A toy robot's neck is a short link in two halves, clicked together by hand round two hinge eyes. You have the left half, with both hinge shafts. Datum: lower hinge axis and the mid-plane between the halves.

- Eyes: on the datum axis and 14.0 mm above it, 4.0 mm wide about the mid-plane, 6.8 mm across; ribs on their front reach 3.75 mm from the axis. They are slit and sprung, bore 4.08 mm, and give the right friction on a 4.2 mm shaft.
- Right half: 3.0 mm holes on both axes, from 2.1 to 5.0 mm beyond the mid-plane. Between them an opening, 5.7 to 8.3 mm up and 0.5 to 2.5 mm ahead of the axes, leads to a ledge facing outward at 3.6 mm. Use it to lock the halves.
- The upper hinge works in a recess 12.8 mm wide.

Each hinge slips at about 17 N mm; the head asks 5. 200,000 a year.

The hinge shafts also join the halves, so this piece needs only one catch.

- **Shafts:** 4.2 mm pegs, straight where the eyes grip. Beyond the eyes they step down to 2.98 mm and slip into the right half's holes. Each is cored 1.8 mm from outside, so the thick pegs do not sink.
- **Cheek:** its inner face is 2.1 mm from the mid-plane, 0.1 mm clear of the eyes. At the upper hinge its outer face is at 5.0 mm, 1.4 mm inside the recess.
- **Hook:** 1.17 mm thick, as the mould's window trims its back. It springs from the floor of a pocket, which makes it 6.4 mm long up to its barb, so passing the ledge's edge by 0.34 mm, the opening's draft included, strains it by only 1.5 × 1.17 × 0.34 / 6.4² = 1.5%. The square barb sits 0.2 mm past the ledge, so it clicks in even if the sizes scatter.
- **Moulding:** ABS, injection moulded. A window through the wall lets a blade of the mould form the back of the barb, without a slide.

The model, in CadQuery:

```python
"""Left neck half. The origin is on the lower hinge axis, in the mid-plane; x points backward, y up and z outward."""

import math
import cadquery as cq

DRAFT = 0.7
HOLE = 3
SLIP = 0.05
TIGHT = 0.02
PIN = HOLE - SLIP
BOSS = 5.6
LEAD_IN = 0.4
GRIP = 2.8
FOOT_T_EYE = 4
NECK_LENGTH = 14
NECK_X = 5
NECK_CHEEK, NECK_PARTING, NECK_BACK = FOOT_T_EYE / 2 + 0.1, 3.4, 7
FOOT_EYE = 6.8
NECK_PEG = 4.2
HOOK_X, HOOK_Y, HOOK_T, HOOK_ROOT, HOOK_CATCH = -0.6, (5.9, 8.1), 1.3, 2.6, 3.8


def disc(d, *centres):
    return cq.Sketch().push(centres or [(0, 0)]).circle(d / 2)


def outline(points, corner=0):
    sketch = cq.Sketch().polygon([*points, points[0]])
    return sketch.vertices().fillet(corner) if corner else sketch


def oblong(x0, x1, y0, y1, corner=0):
    return outline([(x0, y0), (x1, y0), (x1, y1), (x0, y1)], corner)


def rise(sketch, z0, z1, draft=DRAFT):
    """Extrudes a sketch from height z0 to z1; the draft narrows it on the way."""
    return cq.Workplane("XY", origin=(0, 0, z0)).placeSketch(sketch).extrude(z1 - z0, taper=draft)


def slab(sketch, low, parting, high):
    """Extrudes a sketch both ways from the mould's parting, with draft."""
    return rise(sketch, parting, high).union(rise(sketch, parting, low))


def spigot(sketch, root, tip):
    """A peg of any section for a socket: drafted at its root, straight where it grips, tapered at its tip."""
    knee, neck = [tip - math.copysign(length, tip - root) for length in (GRIP, LEAD_IN)]
    return (
        rise(sketch, knee, root, -DRAFT)
        .union(rise(sketch, knee, neck, 0))
        .union(rise(sketch, neck, tip, 30))
    )


def hook_window():
    """The opening in the left neck half through which the mould forms the hook's barb."""
    return rise(oblong(HOOK_X - 0.15, HOOK_X + 1.3, HOOK_Y[0] - 0.2, HOOK_Y[1] + 0.2), HOOK_CATCH, -HOOK_CATCH)


eyes = [(0, 0), (0, NECK_LENGTH)]
block = outline([(-4.6, 3), (6, 3), (NECK_BACK, 6), (NECK_BACK, 9.4), (2.6, NECK_LENGTH - 1.6), (-4.6, NECK_LENGTH - 1.6)], 1)
bar = cq.Sketch().push([(0, NECK_LENGTH / 2)]).slot(NECK_LENGTH, BOSS, 90)

half = (
    slab(block, 0.2, NECK_PARTING, NECK_X)
    .union(slab(bar, NECK_CHEEK, NECK_PARTING, NECK_X))
    .cut(rise(disc(FOOT_EYE + 1, *eyes), 0, NECK_CHEEK, 0))
    .union(rise(disc(BOSS), NECK_PARTING, 9))
    .cut(rise(oblong(2.1, 5.7, 5.8, 8.8, 0.7), NECK_X, NECK_PARTING - 1.4))
    .cut(rise(oblong(-3.3, 1, 5.3, 9.6, 0.7), NECK_X, HOOK_CATCH))  # 0.2 deeper in the right half, where the hook's square barb clicks in
    .cut(rise(oblong(-3.3, 5.2, 3.7, 4.4), NECK_X, NECK_X - 0.3, 20))
    .cut(rise(disc(3.5), 9, NECK_X))
)

half = (
    half.union(spigot(disc(NECK_PEG, *eyes), NECK_CHEEK, -NECK_CHEEK))
    .union(rise(disc(HOLE - TIGHT, *eyes), -NECK_CHEEK, LEAD_IN - NECK_X))
    .union(rise(disc(PIN - SLIP, *eyes), LEAD_IN - NECK_X, -NECK_X, 30))
    .cut(rise(disc(1.8, *eyes), NECK_X, 1.2 - NECK_CHEEK))
)

barb = (
    cq.Workplane("XZ", origin=(0, HOOK_Y[0] + 0.2, 0))
    .polyline([(HOOK_X - 0.4, -HOOK_CATCH), (HOOK_X + 0.4, -HOOK_CATCH), (HOOK_X + 0.4, -HOOK_CATCH - 0.3), (HOOK_X - 0.1, -NECK_X), (HOOK_X - 0.4, -NECK_X)])
    .close()
    .extrude(HOOK_Y[0] - HOOK_Y[1] + 0.4)
)
half = (
    half.cut(rise(oblong(HOOK_X - HOOK_T - 1, HOOK_X + 1.4, HOOK_Y[0] - 1, HOOK_Y[1] + 1), 0.2, HOOK_ROOT))
    .union(rise(oblong(HOOK_X - HOOK_T, HOOK_X, *HOOK_Y), HOOK_ROOT, -NECK_X))
    .union(barb)
    .cut(hook_window())
)

result = half
```
